A driven wheel, 150 mm in diameter and 50 mm wide, runs between two guard cheeks 114.3 mm apart, and this part closes the front of that guard against shoes and debris. Measured from the axle (x to the rear, z up), the cheeks' front edge runs from (-130, 123) down to (-130, 14) and then back to (-69, -63). Two round stays of 9.525 mm cross the guard at (-123.7, 16.2) and (-66.0, -56.7), and the fork above ends at x = -128 between z = 108 and 121. The wheel rises 2 mm and drops 6 mm, and its motor comes forward to x = -124.5. A 9 mm cable enters at z = 75 on the centreline through a grommet made for a 25 mm hole in 1.5 mm sheet. Indoor floors; 60 a year.

The skirt only has to stop knocks and dirt, so 1.52 mm DC01 sheet is enough, and the grommet suits that thickness. It is laser cut and bent once, by 38°, which needs no special tool.

The bend's inner radius is 4.76 mm, half the upper stay's diameter, so the stay nests in it. The lower leg ends against the second stay. Welded to both stays, the skirt becomes one unit that the cheeks screw onto. Skirt and stays are powder coated together.

It is 113.3 mm wide, which leaves 0.5 mm at each cheek for the coating and for weld distortion. Its outer face follows the cheeks' edge. The upright leg passes 0.5 mm in front of the fork's end and stops 1 mm below the fork's top. Its inner face lies at x = -128.5, so the motor keeps 4 mm. The 25 mm cable hole is cut with the outline.

The model, in FreeCAD:

```python
"""Front skirt, about the axle: x to the rear, y up (the brief's z), z across the guard."""

import math
import FreeCAD as App
import Part
from FreeCAD import Vector

T_COVER = 1.52
BACK = Vector(1, 0, 0)

WHEEL_D = 150
FORK_TOP_W = 114.3
GUARD_TOP = 196
STAY_D = 9.525
AXLE_Z = WHEEL_D / 2
GUARD_IN = FORK_TOP_W / 2
GUARD_R = STAY_D / 2 + T_COVER
GUARD_PLAN = [(-130, 123, 3), (-130, 14, GUARD_R), (-69, -63, GUARD_R), (77, -63, GUARD_R), (89, 0, GUARD_R), (60, 123, 3)]  # about the axle
GUARD_GROMMET_Z = 75
GROMMET_D = 25


def bends(plan):
    """The arc that rounds each corner of a plan."""
    arcs = []
    for k, (x, y, r) in enumerate(plan):
        here = Vector(x, y, 0)
        a = (here - Vector(*plan[k - 1][:2])).normalize()
        b = (Vector(*plan[(k + 1) % len(plan)][:2]) - here).normalize()
        turn = math.atan2(a.cross(b).z, a.dot(b))
        run = r * math.tan(abs(turn) / 2)
        middle = here + (b - a).normalize() * (r / math.cos(turn / 2) - r)
        arcs.append((here - a * run, middle, here + b * run))
    return arcs


def outline(plan):
    """The face of a plan with its corners rounded."""
    arcs = bends(plan)
    edges = []
    for k, (start, middle, end) in enumerate(arcs):
        if plan[k][2]:
            edges.append(Part.Arc(start, middle, end).toShape())
        following = arcs[(k + 1) % len(arcs)]
        edges.append(Part.LineSegment(end, following[0]).toShape())
    return Part.Face(Part.Wire(edges))


def skirt_line():
    """Start, corner and end of a skirt's outer face, anticlockwise: it passes close by the fork top's end without touching it, and runs round one stay to the next."""
    top = GUARD_TOP - AXLE_Z - 1
    corner = Vector(*GUARD_PLAN[1][:2])
    upper = Vector(*GUARD_PLAN[0][:2]) - corner
    upper = corner + upper * ((top - corner.y) / upper.y)
    low = bends(GUARD_PLAN)[2][0]
    low = low + (low - corner).normalize() * 3
    return upper, corner, low


SKIRT_W = 2 * GUARD_IN - 1

a, b, c = skirt_line()
left = [Vector(-v.y, v.x, 0) * T_COVER for v in ((b - a).normalize(), (c - b).normalize())]
knee = b + (left[0] + left[1]) * (1 / (1 + left[0].dot(left[1]) / T_COVER ** 2))
section = [(p.x, p.y, r) for p, r in ((a, 0), (b, GUARD_R), (c, 0), (c + left[1], 0), (knee, STAY_D / 2), (a + left[0], 0))]
sheet = outline(section).extrude(Vector(0, 0, SKIRT_W))
sheet.translate(Vector(0, 0, -SKIRT_W / 2))
grommet_hole = Part.makeCylinder(GROMMET_D / 2, T_COVER + 0.02, Vector(a.x - 0.01, GUARD_GROMMET_Z, 0), BACK)

result = sheet.cut(grommet_hole)
Part.show(result)
```
